An air cylinder swings a robot's leg by pushing on a lever. The cylinder lies lower than the lever, and this piece bridges the height between them.

What it meets:
- Below: the ball of a rod end, 19 mm in diameter and 14 mm wide, with a 10 mm bore and a flat face about 12.8 mm across. The ball's housing is 28 mm across and 10.5 mm wide, and must be free to tilt a little.
- Above: the lever's flat underside, 50 mm over the ball's middle.
- One M10 bolt runs through lever, spacer and ball and clamps them together.

The cylinder pushes sideways at the ball's middle with up to 250 N, in either direction. The joint must not rock. It works outdoors in dust. Two a year.

The ball is 14 mm wide, so 50 − 7 leaves a length of 43 mm. The piece is turned, with a 10.2 mm hole for the bolt.

The lower end is a neck 13 mm across, which matches the ball's flat. It stays 13 mm for 2 mm, then widens to 18 mm over the next 5 mm, so the housing can tilt without touching. The 18 mm end gives the joint a broad foot on the lever.

There the side force makes 250 N × 50 mm = 12.5 N m. For an 18 mm ring with this bore, the clamping force keeps the whole face in contact up to 3 mm off centre, so the bolt must pull about 12.5 / 0.003 = 4.2 kN. All of it passes the neck's 51 mm², which makes 82 MPa. An M10 bolt is easily tightened well beyond that, so I use 7075 instead of a softer aluminium. Even 7075 yields at about 500 MPa, though, and a class 8.8 bolt at its usual torque pulls some 27 kN, which would put about 530 MPa on the neck and crush it. So this bolt must be tightened to 20 N m only, plus whatever drag a lock nut adds: that gives about 10 kN, or 196 MPa in the neck, and still over twice the pull that the joint needs.

CAD program (build123d, mm):

```python
"""Lever spacer. z = 0 is the neck's end, on the ball's flat, 7 above the ball's middle; the lever is at the top."""

from collections import namedtuple
from functools import cache
from build123d import *

Guide = namedtuple("Guide", "width front rear gap mount_at rod_at rod_d rod_l socket relief_d bush_d bush_l wiper_d valves")
REACH = Guide(width=100, front=-61, rear=88, gap=40, mount_at=0, rod_at=35, rod_d=16, rod_l=409, socket=28, relief_d=21, bush_d=26, bush_l=36, wiper_d=26, valves=(98, 208))
LEVER_HOLE = 10.2
BALL_W = 14
LEVER_SPACER_D, LEVER_SPACER_L = 18, REACH.width / 2 - BALL_W / 2


def steps_of(*rows):
    """One side of a turned piece, from rows (diameter, from, to, chamfer at from, chamfer at to); a bore's chamfers are negative."""
    points = []
    for d, z0, z1, c0, c1 in ((*row, 0, 0)[:5] for row in rows):
        points += [(d / 2 - c0, z0), (d / 2, z0 + abs(c0)), (d / 2, z1 - abs(c1)), (d / 2 - c1, z1)]
    return list(dict.fromkeys(points))


def section(outside, inside=None):
    """The half section between two sides, to revolve about z."""
    inside = inside or [(0, outside[0][1]), (0, outside[-1][1])]
    with BuildSketch(Plane.XZ) as sketch:
        Polygon(*dict.fromkeys(outside + inside[::-1]), align=None)
    return sketch.sketch


LEVER_SPACER_OUTSIDE = [(6.5, 0), (6.5, 2), (LEVER_SPACER_D / 2, 7), (LEVER_SPACER_D / 2, LEVER_SPACER_L)]
LEVER_SPACER_INSIDE = steps_of((LEVER_HOLE, 0, LEVER_SPACER_L))


@cache
def make_lever_spacer():
    with BuildPart() as part:
        revolve(section(LEVER_SPACER_OUTSIDE, LEVER_SPACER_INSIDE), Axis.Z)
    return part.part


result = make_lever_spacer()
```
